One person tilts and steers a loaded drum trolley by this piece, pulling rearward with up to 150 N. Measured up from its lower end, which is 72 mm above the floor and stands on a ledge in a 25.3 mm bore 50 mm deep, an M8 lock screw enters from the rear at 25 mm and must press on the front wall from inside, and a clamped collar slides on it and needs a straight, round 25 mm run up to at least 700 mm. A push-on grip for 25 mm tube, 108 mm long with a 3 mm closed end, points to the rear with its centre 800 to 1,050 mm above the floor; 3,000 a year go to damp workshops.

Collar, bore and grip all fit 25 mm, so one tube with one bend does everything. With the grip 938 mm above the floor, the pull makes 150 × 816 = 122 N m at the bore's mouth. A 1.5 mm wall has 614 mm³, which gives 199 MPa.

The lock screw needs a 9 mm hole, in the rear wall only, 25 mm up. About 420 mm³ remains there. If the full 126 N m reaches it, the stress is 300 MPa, so the tube is S355; S235 would yield.

The upright rises 866 mm to the corner. The bend has a centreline radius of 70 mm, 2.8 diameters, and is made over a mandrel so that the thin wall doesn't buckle. That leaves 796 mm straight for the collar. The tube ends 185 mm behind the upright, with 115 mm straight after the bend for the 105 mm that the grip covers. It is zinc plated.

The part in OpenSCAD (millimetres):

```openscad
// Handle.

$fn = 96;

HANDLE_D = 25;
HANDLE_R = 70;
HANDLE_WALL = 1.5;
HANDLE_RISE = 866;
HANDLE_REACH = 185;
LOCK_AT = 25;
LOCK_HOLE = 9;

eps = 0.01;

// round bar along the handle's path, longer by "over" at both ends
module bar(d, over = 0) {
    translate([0, 0, -over])
        cylinder(d = d, h = HANDLE_RISE - HANDLE_R + over + eps);

    translate([0, HANDLE_R, HANDLE_RISE - HANDLE_R])
        rotate([90, 0, -90])
            rotate_extrude(angle = 90, $fn = 288)
                translate([HANDLE_R, 0])
                    circle(d = d, $fn = 96);

    translate([0, HANDLE_R - eps, HANDLE_RISE])
        rotate([-90, 0, 0])
            cylinder(d = d, h = HANDLE_REACH - HANDLE_R + over + eps);
}

module handle() {
    difference() {
        bar(HANDLE_D);
        bar(HANDLE_D - 2 * HANDLE_WALL, over = 1);
    }
}

// the lock screw passes this wall and presses on the other
module lock_hole() {
    translate([0, 0, LOCK_AT])
        rotate([-90, 0, 0])
            cylinder(d = LOCK_HOLE, h = HANDLE_D);
}

difference() {
    handle();
    lock_hole();
}
```
